- The point of a leather punch: it pierces leather up to 1.6 mm thick, then pinches it off against the rim of a die hole.
- One piece must serve dies of 1.0, 1.1, 1.25, 1.4 and 1.6 mm.
- Datum: the lower face of a clamping plug, which takes the thrust. Distances run downward from it.
- Jaw: a 4.5 mm socket down to a step at 0.8 mm, then a 3.2 mm bore that opens under the jaw at 1.6 mm.
- Die's top face: at 11.2 mm, with the jaws square to it. The piece must then be seated in the 1.25 mm die.
- It goes in and out from above, through the bore.
- Thrust: up to 560 N. The user must see the tip on a pricked mark.
- Damp leather; 4,000 a year.

A cone fits all five dies by sinking to a different depth, so I need one punch, not five. It has a 31° included angle and ends in a 0.1 mm flat, fine enough for a pricked mark and less fragile than a true point.

In the 1.6 mm die it sinks 2.7 mm, and 1.6 mm of leather lies above. That uses 4.3 mm of cone; I make it 5.2 mm long, up to 3 mm across, which still passes the 3.2 mm bore. A length of 13.27 mm seats it in the 1.25 mm die with the jaws square.

Thrust is worst in the 1.0 mm die: 560 / 0.785 ≈ 710 MPa. Above the 2 mm stem, a 3.17 mm shank, 1 mm long, pilots the pin in the bore, and a 4.2 mm head, 0.8 mm high, fills the space between step and plug.

It is 420 stainless, turned, hardened to 54 HRC, then ground on cone, shank and head.

CAD program (CadQuery, mm):

```python
"""Punch pin, drawn from its point at z = 0 upward; its top, at z = PIN_L, lies on the brief's datum, the plug's lower face.

SEAT (underside of the die disc), BROW (top of the jaw) and POINT_Z are heights from the pliers' pivot, with the jaws square.
"""

from math import radians, tan
import cadquery as cq

SEAT = -5.8
BROW = 11.6
DISC_T = 3
DIES = (1, 1.1, 1.25, 1.4, 1.6)
PLUG_L = 3.2
CONE_D, CONE_ANGLE, CONE_LAND, STEM_D, POINT_D = 3, 15.5, 1.1, 2, 0.1
CONE_L = (CONE_D - POINT_D) / 2 / tan(radians(CONE_ANGLE))
POINT_Z = SEAT + DISC_T - (DIES[2] - POINT_D) / 2 / tan(radians(CONE_ANGLE))   # the cone seats in the middle die
PIN_HEAD_D, PIN_HEAD, PIN_HOLE, SHANK_L = 4.2, 0.8, 3.2, 1
SHANK_D = PIN_HOLE - 0.03
PIN_L = BROW - PLUG_L - POINT_Z

neck, collar = CONE_L + CONE_LAND, PIN_L - PIN_HEAD
result = (
    cq.Workplane("XZ")
    .polyline([(0, 0), (POINT_D / 2, 0), (CONE_D / 2, CONE_L), (CONE_D / 2, neck), (STEM_D / 2, neck),
               (STEM_D / 2, collar - SHANK_L), (SHANK_D / 2, collar - SHANK_L), (SHANK_D / 2, collar),
               (PIN_HEAD_D / 2, collar), (PIN_HEAD_D / 2, PIN_L), (0, PIN_L)])
    .close()
    .revolve(360, (0, 0, 0), (0, 1, 0))
)
```
